When a levitated pump shaft is pulled too far upward, it strikes a pair of dry backup bearings, 28 mm outside and 15 mm bore, and this part keeps them in their steel seat against at most about 600 N. Taking the bearings' top face as datum, the seat's rim lies 0.2 mm lower and offers three M3 threads at 20 mm radius; the shaft passes through at 19 mm diameter up to 4.3 mm, and a 39 mm nut on it spins at 36,500 rpm from 4.8 mm upward. It works in vacuum under nitrogen, sometimes with chlorine, where no grease is allowed, and 600 are needed a year.

Only 4.8 mm is free under the spinning nut, and the nut reaches over the screws. On a 3 mm ring, M3 cap heads would stand 6 mm high and hit it, so the three holes are countersunk and nothing rises above the ring.

The thickness follows from those heads. The countersinks go 1.7 mm deep and leave 1.3 mm of straight hole below; in a 2 mm ring only 0.3 mm would remain. Each screw carries about 600/3 = 200 N.

The 25 mm bore covers the outer 1.5 mm of the bearing's outer ring and clears the shaft by 3 mm all round. Because the bearings stand 0.2 mm proud, the ring presses on them before it can rest on the seat's rim. The 50 mm outside leaves 1.6 mm of metal beyond the countersinks.

It is turned from stainless 304, which needs no plating against the gas, and then drilled.

CAD program (CadQuery, mm):

```python
"""Lower retainer."""

import cadquery as cq

CLEAR = {3: 3.4, 4: 4.5, 5: 5.5, 6: 6.6, 8: 9, 10: 11}
FOOT_BEARING = {"bore": 15, "outside": 28, "width": 7}
FOOT_BOLTS = {"m": 3, "r": 20, "n": 3, "start": 30}
RETAINER_T = 3
SUNK_HEAD = 6.72


def retainer(bearing, bolts, margin):
    return (
        cq.Workplane("XY")
        .circle(bolts["r"] + margin)
        .circle(bearing["outside"] / 2 - 1.5)
        .extrude(RETAINER_T)
    )


result = (
    retainer(FOOT_BEARING, FOOT_BOLTS, 5)
    .faces(">Z")
    .workplane(origin=(0, 0, 0))
    .polarArray(FOOT_BOLTS["r"], FOOT_BOLTS["start"], 360, FOOT_BOLTS["n"])
    .cskHole(CLEAR[FOOT_BOLTS["m"]], SUNK_HEAD, 90)
)
```
